A saw's floor stand is wider at its foot than at its head, and this leg forms one outer corner. Measure x from the stand's upright inner face, y from its middle plane and z from the floor. The middle line of the leg's outer face runs from (719, -560, 55) to (469, -370, 1,700) mm, and that face lies in the stand's leaning front.

Below is the level top of the base frame, 120 mm wide; above is the level underside of the head frame, 55 mm wide. Two braces meet the leg near z = 965, one at its flank and one at its inner side. With the saw's head at the end of its travel the stand carries 42 kN, of which this leg takes up to 12. Yearly need: 200, for wet halls.

A load of 12 kN is little for a leg of this length, so stiffness and easy welding decide the section. I use mild steel channel, 120 x 55 x 6 mm, with its flat back in the stand's front face and its 55 mm depth matched to the head frame.

Its area is about 1,310 mm², so the stress is 9 N/mm². Taken as pinned at both ends, it buckles about its weak axis at some 270 kN, even without the braces.

The leg leans two ways: 250 mm along x and 190 along y, over 1,645 of height. That makes it 1,674.7 mm long. Both ends must lie level, so each is one compound saw cut, 8.6 degrees across the width and 6.7 across the depth. The two cuts are parallel. With full contact at both ends the welds need no packing, and there is nothing to drill.

The part in FreeCAD (millimetres):

```python
"""Left outer leg, in its own frame and not the stand's: the origin is the lower end of the outer face's middle line,
z runs up along the leg, x across its width toward the stand's outer side, and y from its flat back into the stand."""

import math
import FreeCAD as App
import Part
from FreeCAD import Vector

UP = Vector(0, 0, 1)
STAND_H = 1840
STAND_TOP, STAND_FOOT = (530, 740), (780, 1120)
CHANNEL_W, CHANNEL_H, CHANNEL_T = 120, 55, 6
STAND_PLATE_T = 20
LEG_Z0, LEG_Z1 = CHANNEL_H, STAND_H - STAND_PLATE_T - CHANNEL_W
LEAN_Y = (STAND_FOOT[1] - STAND_TOP[1]) / 2 / (LEG_Z1 - LEG_Z0)
LEAN_X = (STAND_FOOT[0] - STAND_TOP[0]) / (LEG_Z1 - LEG_Z0)
FRONT_IN = Vector(0, 1, -LEAN_Y).normalize()


def on_front(share, z):
    """A point on the middle line of a leg in the front face: share is 0 at the inner leg and 1 at the outer."""
    width = STAND_FOOT[0] - (z - LEG_Z0) * LEAN_X
    return Vector(CHANNEL_W / 2 + share * (width - CHANNEL_W - 1), (z - LEG_Z0) * LEAN_Y - STAND_FOOT[1] / 2, z)


a, b = on_front(1, LEG_Z0), on_front(1, LEG_Z1)
length = math.floor((b - a).Length * 100) / 100

# Both ends are sawn level in the stand, at angles rounded to 0.01 degrees
z_dir = (b - a).normalize()
x_dir = FRONT_IN.cross(z_dir).normalize()
y_dir = z_dir.cross(x_dir)
cut = [round(math.degrees(math.atan(-UP.dot(way) / UP.dot(z_dir))), 2) for way in (x_dir, y_dir)]
slope_x, slope_y = (math.tan(math.radians(angle)) for angle in cut)

# Channel section, drawn on the sloping plane of the lower cut
outer, inner = CHANNEL_W / 2, CHANNEL_W / 2 - CHANNEL_T
section = [
    (-outer, 0),
    (outer, 0),
    (outer, CHANNEL_H),
    (inner, CHANNEL_H),
    (inner, CHANNEL_T),
    (-inner, CHANNEL_T),
    (-inner, CHANNEL_H),
    (-outer, CHANNEL_H),
]
points = [Vector(x, y, x * slope_x + y * slope_y) for x, y in section]
profile = Part.Face(Part.makePolygon(points + points[:1]))

result = profile.extrude(Vector(0, 0, length))
Part.show(result)
```
